- Guides a servo's flat lead out of its plastic case and keeps pulls and bends off the solder joints.
- Lead: three cores side by side, 3.6 × 1.2 mm, threaded in by hand from outside.
- Opening in the case: 5.65 mm wide. It closes to 2.5 mm high when the two case halves meet.
- Case wall there: about 1.3 mm thick.
- Behind the wall, two tabs stand 7.2 mm apart.
- The lead is flexed in every direction as the robot moves, indoors.
- One per servo, 30,000 a year.

A soft part can both grip the lead and be gripped by the case, so TPE needs no clamp or glue.

- The neck is 5.6 × 2.8 mm and 1.45 mm long. The closed opening pinches it by 0.3 mm in height.
- Flanges on both sides of the wall take pull and push. The outer is 7.4 × 4.4 mm. The inner is 6.8 mm wide, to pass between the tabs.
- Outside, the body tapers from 6.8 × 3.8 to 5.0 × 2.8 mm over 4.7 mm, so the lead bends gradually and not at the wall.
- The slot is a funnel: 3.8 × 1.4 mm at the tip, where the lead is threaded in, and 3.4 × 1.0 mm at the neck, where it is 0.2 mm tight.
- The mould parts along the lead, with a side core for the slot.

The part in FreeCAD (millimetres):

```python
"""Grommet. Along X, with the case's outer face at X = 0."""

import math

import FreeCAD as App
import Part
from FreeCAD import Vector

GROMMET_FLANGE, FLANGE_H, FLANGE_R = (7.4, 4.4), 1.5, 0.8
GROMMET_R, GROMMET_EDGE_R = 0.6, 0.25
GROMMET_ROOT, GROMMET_TIP, GROMMET_H = (6.8, 3.8), (5.0, 2.8), 6.2
GROMMET_NECK, GROMMET_GROOVE, GROMMET_INNER = (5.6, 2.8), 1.45, 1
CORE_D = 1.2
LEAD_GRIP = 0.2
LEAD_FUNNEL = 0.2  # the slot is wider than the lead at the tip, where that is threaded in


def rounded_rectangle(x, size, r):
    """A wire across X, centred on the axis, with its size along Y and Z."""
    y, z = size[0] / 2, size[1] / 2
    d = r * (1 - math.sqrt(0.5))
    ends = [
        Vector(x, -y + r, -z), Vector(x, y - r, -z),
        Vector(x, y, -z + r), Vector(x, y, z - r),
        Vector(x, y - r, z), Vector(x, -y + r, z),
        Vector(x, -y, z - r), Vector(x, -y, -z + r),
    ]
    middles = [
        Vector(x, y - d, -z + d), Vector(x, y - d, z - d),
        Vector(x, -y + d, z - d), Vector(x, -y + d, -z + d),
    ]
    edges = []
    for i, middle in enumerate(middles):
        start, end, following = ends[2 * i], ends[2 * i + 1], ends[(2 * i + 2) % 8]
        edges.append(Part.LineSegment(start, end).toShape())
        edges.append(Part.Arc(end, middle, following).toShape())
    return Part.Wire(edges)


def slot_profile(x, width, height):
    """A wire across X with round ends, its overall width along Y."""
    r = height / 2
    y = width / 2 - r
    return Part.Wire([
        Part.LineSegment(Vector(x, -y, -r), Vector(x, y, -r)).toShape(),
        Part.Arc(Vector(x, y, -r), Vector(x, y + r, 0), Vector(x, y, r)).toShape(),
        Part.LineSegment(Vector(x, y, r), Vector(x, -y, r)).toShape(),
        Part.Arc(Vector(x, -y, r), Vector(x, -y - r, 0), Vector(x, -y, -r)).toShape(),
    ])


def lead_slot():
    """The grommet's slot: a funnel from the tip to the neck, which grips the lead."""
    profiles = [
        slot_profile(x, 3 * CORE_D + more, CORE_D + more)
        for x, more in ((0, -LEAD_GRIP), (GROMMET_H, LEAD_FUNNEL))
    ]
    funnel = Part.makeLoft(profiles, True, True)
    grip = Part.Face(profiles[0]).extrude(Vector(-(GROMMET_GROOVE + GROMMET_INNER), 0, 0))
    return funnel.fuse(grip)


def fillet_end(shape, x):
    """Round the edges that lie at x."""
    edges = [e for e in shape.Edges if abs(e.CenterOfMass.x - x) < 1e-4]
    return shape.makeFillet(GROMMET_EDGE_R, edges)


flange = Part.Face(rounded_rectangle(0, GROMMET_FLANGE, FLANGE_R)).extrude(Vector(FLANGE_H, 0, 0))
grommet = fillet_end(flange, FLANGE_H)

plug = Part.makeLoft(
    [
        rounded_rectangle(x, size, GROMMET_R)
        for x, size in ((FLANGE_H, GROMMET_ROOT), (GROMMET_H, GROMMET_TIP))
    ],
    True,
    True,
)
grommet = grommet.fuse(fillet_end(plug, GROMMET_H))

neck = Part.Face(rounded_rectangle(0, GROMMET_NECK, GROMMET_EDGE_R)).extrude(
    Vector(-GROMMET_GROOVE, 0, 0)
)
inner = Part.Face(rounded_rectangle(-GROMMET_GROOVE, GROMMET_ROOT, FLANGE_R)).extrude(
    Vector(-GROMMET_INNER, 0, 0)
)
grommet = grommet.fuse(neck).fuse(inner).removeSplitter()
grommet = grommet.cut(lead_slot())

result = grommet
Part.show(result)
```
